A tilting camera cradle has one of these on each side, and it joins the camera, the head's face and the tilt shaft; take distances from the tilt axis and the centre line. The camera's side bosses are 24.5 mm out, with M3 threads 42 mm ahead of the axis and 11 mm above and below it, the face has M3 threads 58 mm out, 12 mm above and below, on bosses ending 68 mm ahead, and the shaft is 8 mm with a flat 3.3 mm from its centre, clamped endwise. The fixed upright beside it begins 29 mm out and carries a 6 mm stop pin at 15 mm radius, 7.5 degrees above dead ahead, which must catch the head just beyond its range of 30 degrees down and 45 up; the head weighs up to 2.3 kg, and four are needed a year.

Only 4.5 mm lie between the camera and the upright, so the part is a sheet: 3 mm 5052 aluminium, which leaves 1.5 mm of air. One bend turns its front end outward into a flange that meets the face's bosses. At 40 mm high it covers both pairs of screws.

The shaft passes through a D-shaped hole, 0.05 mm clear of the flat. The flat sets the angle, and the endwise clamping carries most of the torque.

The stop is cut into the same sheet. An arc slot of 15 mm radius and 6.6 mm width lets the pin travel about 84 degrees, a few more than the 75 of the range, so it catches the head only when someone forces it. The slot lies evenly about the level line, as do all the holes. The same piece, turned over, therefore serves the other side.

The part in OpenSCAD (millimetres):

```openscad
// Cheek. One side of the cradle, drawn as the left one about the tilt axis; the right one is the same, turned over.

$fn = 96;
eps = 0.01;

SIDES = [1, -1];  // above the tilt axis, then below it; +x is outward, -y is ahead
CLEAR_M3 = 3.4;  // clearance hole, ISO 273
TILT_BEARING_D = 8;
TILT_PIN_D = 6;
TILT_PIN_R = 15;
TILT_SLOT_ARC = 82;
CHEEK_X = 24.5;
CHEEK_T = 3;
CHEEK_HH = 20;
CHEEK_FRONT = -68;
CHEEK_REAR = 14;
CHEEK_SCREW = [58, 12];
STUB_FLAT = 3.3;
CAMERA_SCREW = [-42, 11];

// Points along an arc, from angle a to angle b.
function arc(centre, r, a, b) =
    let (n = ceil($fn * abs(b - a) / 360))
    [for (i = [0 : n]) let (t = a + (b - a) * i / n) centre + r * [cos(t), sin(t)]];

// The section of the bent strip, with an inner bend radius equal to its thickness.
module angle_section() {
    end = CHEEK_SCREW[0] + 8;
    bend = [CHEEK_X + 2 * CHEEK_T, CHEEK_FRONT + 2 * CHEEK_T];
    polygon(concat(
        [[end, CHEEK_FRONT], [end, CHEEK_FRONT + CHEEK_T]],
        arc(bend, CHEEK_T, 270, 180),
        [[CHEEK_X + CHEEK_T, CHEEK_REAR], [CHEEK_X, CHEEK_REAR]],
        arc(bend, 2 * CHEEK_T, 180, 270)
    ));
}

// A round section with one flat, toward +x.
module flatted(d, flat) {
    difference() {
        circle(d = d);
        translate([flat, -d / 2 - eps]) square([d, d + 2 * eps]);
    }
}

// A slot along an arc about the origin, centred on -x, with round ends.
module arc_slot(r, sweep, width) {
    a = 180 - sweep / 2;
    b = 180 + sweep / 2;
    polygon(concat(
        arc([0, 0], r + width / 2, a, b),
        arc([0, 0], r - width / 2, b, a)
    ));
    for (t = [a, b])
        translate(r * [cos(t), sin(t)]) circle(d = width);
}

// Cuts a section through the web; its x runs along y, its y along z.
module through_web() {
    translate([CHEEK_X - eps, 0, 0])
        rotate([90, 0, 90])
            linear_extrude(CHEEK_T + 2 * eps) children();
}

difference() {
    translate([0, 0, -CHEEK_HH])
        linear_extrude(2 * CHEEK_HH) angle_section();

    through_web() flatted(TILT_BEARING_D + 0.1, STUB_FLAT + 0.05);

    // its ends meet the upright's pin when a hand forces the head past its range
    through_web() arc_slot(TILT_PIN_R, TILT_SLOT_ARC, TILT_PIN_D + 0.6);

    for (s = SIDES) {
        through_web()
            translate([CAMERA_SCREW[0], s * CAMERA_SCREW[1]]) circle(d = CLEAR_M3);
        translate([CHEEK_SCREW[0], CHEEK_FRONT - eps, s * CHEEK_SCREW[1]])
            rotate([-90, 0, 0]) cylinder(d = CLEAR_M3, h = CHEEK_T + 2 * eps);
    }
}
```
